In a rack console, a screen carrier slides above a keyboard tray. When both are home, the keyboard must not come forward unless the carrier comes too; the carrier must be free to go forward alone. Two of these parts, fixed on the tray's top sheet, see to that.

- The carrier has an upright 2 mm steel front wall. Its lower edge is 5 mm above the tray's top sheet.
- The tray has two M3 threads for each part, 12 mm apart across the console, 13.5 mm behind the wall's rear face.
- Behind the wall, the space above these places stays free for 24 mm over the carrier's whole stroke.
- Worst load: a 150 N pull on the keyboard while the carrier is locked for shipping, 75 N on each part.
- The parts are visible when the console is open.
- Yearly need: 4,000.

Something on the tray has to stand up behind the carrier's wall, and nothing may stand in front of it. A small angle does both: pulled forward, the tray takes the wall with it, while the wall can leave freely.

The upright is 10.5 mm high, so it overlaps the wall by 5.5 mm. It stands 1.5 mm behind the wall, so the two don't touch when both tiers are home. The foot runs 18 mm back under the two screws, whose heads end about 3.2 mm above the sheet.

It is 1.5 mm DC01 steel, 22 mm wide. With 75 N at the very top, the bend carries about 75 × 9.75 = 730 N mm, or 89 MPa, well below yield. One laser cut and one bend make it. The free corners are rounded to 2 mm, and it is tumbled and powder coated because hands and eyes reach it.

CAD program (FreeCAD, mm):

```python
"""Linking plate. Origin: middle of the upright's front face, 1.5 behind the wall's rear face, on the tray's top sheet; y runs back, z up."""

import math

import FreeCAD as App
import Part
from FreeCAD import Vector

LATCH_T = 1.5
CLEAR = {3: 3.4, 4: 4.5}                          # clearance holes
LINKING_HOLES = ((-6, 12), (6, 12))


def point(y, z):
    return Vector(-11, y, z)


def bend(radius, start, end):
    middle = 2 * LATCH_T - radius * math.cos(math.pi / 4)
    return Part.Arc(start, point(middle, middle), end).toShape()


# It stands behind the carrier's front wall, so the keyboard can't come out alone
profile = Part.Wire([
    Part.makePolygon([point(LATCH_T, 10.5), point(0, 10.5), point(0, 2 * LATCH_T)]).Edges[0],
    Part.makeLine(point(0, 10.5), point(0, 2 * LATCH_T)),
    bend(2 * LATCH_T, point(0, 2 * LATCH_T), point(2 * LATCH_T, 0)),
    Part.makeLine(point(2 * LATCH_T, 0), point(18, 0)),
    Part.makeLine(point(18, 0), point(18, LATCH_T)),
    Part.makeLine(point(18, LATCH_T), point(2 * LATCH_T, LATCH_T)),
    bend(LATCH_T, point(2 * LATCH_T, LATCH_T), point(LATCH_T, 2 * LATCH_T)),
    Part.makeLine(point(LATCH_T, 2 * LATCH_T), point(LATCH_T, 10.5)),
])
plate = Part.Face(profile).extrude(Vector(22, 0, 0))

# The free corners are the only edges as long as the sheet is thick
corners = [e for e in plate.Edges if abs(e.Length - LATCH_T) < 1e-6]
plate = plate.makeFillet(2, corners)

holes = [Part.makeCylinder(CLEAR[3] / 2, 3, Vector(x, y, 0)) for x, y in LINKING_HOLES]

result = plate.cut(holes)
Part.show(result)
```
